The lever of a manual bar bender starts as a steel fork whose closed end is a half-round bow, 38 mm in outside radius and 50 mm wide; this part is welded to the bow's crown, the datum, and carries a sliding 25 mm handle tube. Pushed in, the handle's hidden end stands 3 mm from the crown, with a cross hole 405 mm further along for an upright 6 mm clevis pin, whose clip leaves room for at most 36 mm between pin head and clip. Drawn out, the handle takes a level pull of up to 400 N, 853 mm from the crown. 3,000 levers are built each year.

The part guides a tube and carries bending, so it is stock tube, sawn to length: 32 mm outside with a 3 mm wall. The 26 mm bore gives the handle 1 mm of play, and 32 mm fits under the clevis pin's clip.

Bending is worst at the weld: 400 × 853 / 1,815 mm³ = 188 N/mm². Mild steel S235 would leave little in hand beside a weld, so the tube is S355, which welds as easily.

The end at the fork is milled to a 38 mm radius, so that it seats closely on the bow all round. The lock hole is 6.5 mm, 408 mm from the crown, in line with the handle's hole when it is pushed in. It runs upright while the pull is level, so it lies where bending stress is near zero. Another 22 mm of tube beyond the hole forms the mouth.

The model, in OpenSCAD:

```openscad
// Outer tube. Along +x from the crown of the fork's bow, to which its end is notched.

$fn = 96;

STRAP_W = 50;
STRAP_T = 10;
FORK_GAP = 56;
OUTER_D = 32;
OUTER_WALL = 3;
OUTER_L = 430;
CLEVIS_HOLE = 6.5;
CLEVIS_BACK = 22;
FORK_H = FORK_GAP + 2 * STRAP_T;
eps = 0.1;

module tube() {
    difference() {
        translate([-STRAP_T, 0, 0])
            rotate([0, 90, 0])
                difference() {
                    cylinder(d = OUTER_D, h = OUTER_L + STRAP_T);
                    translate([0, 0, -eps])
                        cylinder(d = OUTER_D - 2 * OUTER_WALL, h = OUTER_L + STRAP_T + 2 * eps);
                }

        // Notch for the crown of the bow
        translate([-FORK_H / 2, 0, 0])
            rotate([90, 0, 0])
                cylinder(r = FORK_H / 2, h = STRAP_W, center = true, $fn = 192);

        // Clevis hole, through both walls
        translate([OUTER_L - CLEVIS_BACK, 0, 0])
            cylinder(d = CLEVIS_HOLE, h = OUTER_D + 2 * eps, center = true);
    }
}

tube();
```
